A motor behind an iron housing is covered by a bent sheet guard, and this part closes one side of it; the other side takes the same piece, so 600 are needed a year. Measure back and up from the lower front corner of the housing's side recess, which has a 6.5 mm corner radius and is 3 mm deep, with 1 mm of that taken by a squeezed foam seal. The bent sheet's inner faces lie at 268 mm back and 223 up, with 4 mm inside corners. Its floor starts only at 196 back, with its inner face at 2 up. M5 threads in the housing lie at (8, 8), (8, 53), (8, 124), (8, 195), (92, 8) and (176, 8). Coolant and chips hit it, and the guard is blown through with air.

The panel closes a box against splashes and carries no real load, so it is 2 mm DC01 sheet, which also ends flush in the recess over the 1 mm seal. It is laser cut flat with no bends, welded to the bent sheet, and powder coated after welding so that the seams are covered too.

The outline fits inside the bent sheet, 267.5 × 222.5 mm with 4 mm rear corners. Where that sheet has no floor, up to 196 mm back, the panel's lower edge steps down 1.5 mm, to 0.5 mm above the bottom of the recess. Its front lower corner has a 7 mm radius, to clear the recess's 6.5. The straight edges beside it, the front edge and the lower edge up to 196 mm back, stand 0.5 mm clear of the recess's walls. Right on the walls, with a gap of 0, the panel would bind, as the powder coat adds up to about 0.1 mm to each edge; the 0.5 mm leaves about 0.4 for cutting and welding. The bent sheet's own front edge lies right on the wall of the housing's top recess, so its designer is asked to cut it back by 0.5 mm too. Six 5.5 mm holes follow the housing's threads, along the front and the bottom edge, where the foam needs pressing.

The part in FreeCAD (millimetres):

```python
"""Guard side. x runs back and y up; the lower front corner of the housing's recess lies at (140, -110)."""

import FreeCAD as App
import Part
from FreeCAD import Vector

SHEET = 2
STRIP_SET = 1
CLEARANCE = {3: 3.4, 4: 4.5, 5: 5.5, 6: 6.6, 8: 9, 10: 11}
H_TOP = 115
H_SEAM = 140
H_BACK = 156
H_TAIL = 335
GUARD_LOW = -110
GUARD_END = 410
WRAP_R = 4
GUARD_LIP = H_TAIL + STRIP_SET
WALL_GAP = 0.5  # to the recess's front and lower walls, for powder coat, cutting and welding

GUARD_ROW = (H_SEAM + H_BACK) / 2
GUARD_SIDE_SCREWS = [*((GUARD_ROW, y) for y in (85, 14, -57)), *((x, GUARD_LOW + 8) for x in (GUARD_ROW, 232, 316))]

points = [
    Vector(H_SEAM + WALL_GAP, GUARD_LOW + WALL_GAP, 0),
    Vector(GUARD_LIP, GUARD_LOW + WALL_GAP, 0),
    Vector(GUARD_LIP, GUARD_LOW + SHEET, 0),
    Vector(GUARD_END - SHEET, GUARD_LOW + SHEET, 0),
    Vector(GUARD_END - SHEET, H_TOP - SHEET, 0),
    Vector(H_SEAM + WALL_GAP, H_TOP - SHEET, 0),
]
plate = Part.Face(Part.makePolygon(points + points[:1])).extrude(Vector(0, 0, SHEET))

upright = [e for e in plate.Edges if abs(e.CenterOfMass.z - SHEET / 2) < 0.01]
plate = plate.makeFillet(WRAP_R, [e for e in upright if e.CenterOfMass.x > GUARD_END - SHEET - 0.01])

upright = [e for e in plate.Edges if abs(e.CenterOfMass.z - SHEET / 2) < 0.01]
plate = plate.makeFillet(7, [e for e in upright if e.CenterOfMass.x < GUARD_ROW and e.CenterOfMass.y < 0])

holes = [Part.makeCylinder(CLEARANCE[5] / 2, SHEET, Vector(x, y, 0)) for x, y in GUARD_SIDE_SCREWS]
result = plate.cut(holes)
Part.show(result)
```
